The fan of a robot vacuum cleaner blows its exhaust sideways through a chamber and out of a grille. We want something in that chamber that takes the edge off the noise and catches fine dust that got past the main filter, without choking a 40 W blower.

The chamber is an upright shaft between two moulded walls. They stand 40.6 mm apart at the floor and, because of their draft, 41.9 mm apart at the top. A deck closes it 63.4 mm above the floor. On the grille's side, an upright rib stands 3 mm out from each wall, for the full height. The other side is open.

It goes in from above before the deck is fitted, and stays for the life of the machine. Air must not slip past its edges. One per robot, 50,000 a year.

Air takes the easiest way, so the edges matter as much as the foam itself.

I cut a plain block of open foam 42.4 mm wide. It is squeezed by 1.8 mm at the floor and still by 0.5 mm at the top, where the drafted walls stand furthest apart. So it seals along its whole height without a frame. Its height is 65.4 mm, so the deck presses it down by 2 mm. A height of 63.4 mm would just reach from floor to deck, with no squeeze at all: die-cut foam can easily come out 1 mm short, and air would then slip through under the deck, where no rib covers the edge. Cut 1 mm short, this block is still squeezed by 1 mm. The corners are rounded by 1 mm.

It is 6 mm thick in the direction of the air. That is stiff enough to stand against the two ribs, which leave 34.6 mm open between them, and thin enough to cost little pressure. How much it costs is to be tested with the blower.

A steel-rule die cuts it from sheet. It slides in from above, and a little adhesive keeps it against the ribs when the robot is tipped over.

The part in CadQuery (millimetres):

```python
"""Exhaust foam, drawn lying flat: x runs across the shaft, y upward with the shaft's floor at y = 13, and the face at z = 0 rests on the ribs."""

import cadquery as cq

BELLY = 10  # floor clearance
FLOOR_T = 3
FLOOR = BELLY + FLOOR_T
DECK = 76.4
BAFFLE_T = 2.8
FOAM_Y = (-99, -55.6)
FOAM_T = 6


def exhaust_foam(thickness):
    """A little wider than its chamber, and 2 higher, so that the deck presses it down."""
    x0, x1 = FOAM_Y[0] + BAFFLE_T / 2 - 0.9, FOAM_Y[1] - BAFFLE_T / 2 + 0.9
    y0, y1 = FLOOR, DECK + 2
    return (
        cq.Workplane("XY")
        .center((x0 + x1) / 2, (y0 + y1) / 2)
        .rect(x1 - x0, y1 - y0)
        .extrude(thickness)
        .edges("|Z")
        .fillet(1)
    )


result = exhaust_foam(FOAM_T)
```
